Turning a handwheel raises and lowers the nozzle carriage on our filler. Your part is the screw between them.

Take the underside of the fixed head plate as 0, up positive. The plate is 15 mm thick, and its plastic bush has a 10 mm bore and a 1 mm flange on top. The wheel's hub stands on that flange: bore 10, 22 mm high, with an M5 set screw 7 mm up. A set collar, bore 10 and 10 mm high, goes just under the plate. The carriage's bronze nut is M12 x 1.75 and 20 mm long. Its lower end travels from -126 to -375, where it must be stopped.

The carriage weighs about 4 kg and must stay where it is left. Splashes occur. 300 machines a year, one screw each.

The carriage hangs from the wheel's hub, so the screw is in tension and only 40 N pulls on it. What matters is that it holds its height. M12 x 1.75 climbs at 2.9°, well under the friction angle of about 8°, so it locks itself. I use 304, which runs on the bronze nut without galling.

The thread is rolled on 365 mm of the rod, and the rest is turned down to a 10 mm journal. The step between them seats the collar just under the plate. Overall it is 412 mm, ending at -375.

The lower end is tapped M5, 14 deep, for a screw and a large washer that stop the nut. Near the top a flat 10 mm long and 1 deep takes the wheel's set screw. It is closed at both ends, so the hub can't slide off even if that screw works a little loose.

The model, in build123d:

```python
"""Lift screw, upright. Its lower end lies on z = 0, which is -375 from the head plate's underside.
MAST_TOP (that underside) and LIFT_END_Z (the screw's lower end) are heights over the floor."""

from build123d import *

MAST_TOP = 1385
LIFT_BUSH_FLANGE = 1
MAST_PLATE_T = 15
LIFT_D = 12
LIFT_JOURNAL_D = 10
LIFT_END_Z = 1010
COLLAR_L = 10
WHEEL_SEAT, WHEEL_FLAT, STOP_HOLE = 21, (19, 9), 14  # in a handwheel's hub; its flat, from the screw's end
UP = (0, 0, 1)
DOWN = (0, 0, -1)
RIGHT = (1, 0, 0)
REAR = (0, 1, 0)
CUT = Mode.SUBTRACT


def on(x, y, z, way=UP, across=None):
    """A place whose z axis points along way and whose x axis along across."""
    return Location(Plane((x, y, z), across or (REAR if way[0] else RIGHT), way))


def boss(d, z0, z1, mode=Mode.ADD):
    with Locations((0, 0, (z0 + z1) / 2)):
        Cylinder(d / 2, abs(z1 - z0), mode=mode)


def pad(w, h, z0, z1, at=(0, 0), mode=Mode.ADD):
    with Locations((*at, (z0 + z1) / 2)):
        Box(w, h, abs(z1 - z0), mode=mode)


def drill(d, depth, *places):
    """Holes that go in against each place's z axis."""
    with Locations(*places):
        boss(d, -depth, 0, CUT)


def turn(*corners, mode=Mode.ADD):
    """Revolves an outline of (diameter, z) corners about z."""
    with BuildPart(mode=Mode.PRIVATE) as body:
        with BuildSketch(Plane.XZ):
            Polygon(*[(d / 2, z) for d, z in corners], align=None)
        revolve(axis=Axis.Z)
    add(body.part, mode=mode)


LIFT_THREAD_L = MAST_TOP - COLLAR_L - 0.2 - LIFT_END_Z
LIFT_WHEEL_Z = MAST_TOP + MAST_PLATE_T + LIFT_BUSH_FLANGE
LIFT_L = LIFT_WHEEL_Z + WHEEL_SEAT - LIFT_END_Z


def wheel_flat(d, length):
    """For a handwheel's set screw, 1 deep toward -x."""
    pad(2, d, *[length - z for z in WHEEL_FLAT], (-d / 2, 0), CUT)


with BuildPart() as screw:
    turn((0, 0), (LIFT_D - 2, 0), (LIFT_D, 1), (LIFT_D, LIFT_THREAD_L), (LIFT_JOURNAL_D, LIFT_THREAD_L), (LIFT_JOURNAL_D, LIFT_L - 1), (LIFT_JOURNAL_D - 2, LIFT_L), (0, LIFT_L))
    drill(5, STOP_HOLE, on(0, 0, 0, DOWN))
    wheel_flat(LIFT_JOURNAL_D, LIFT_L)

result = screw.part
```
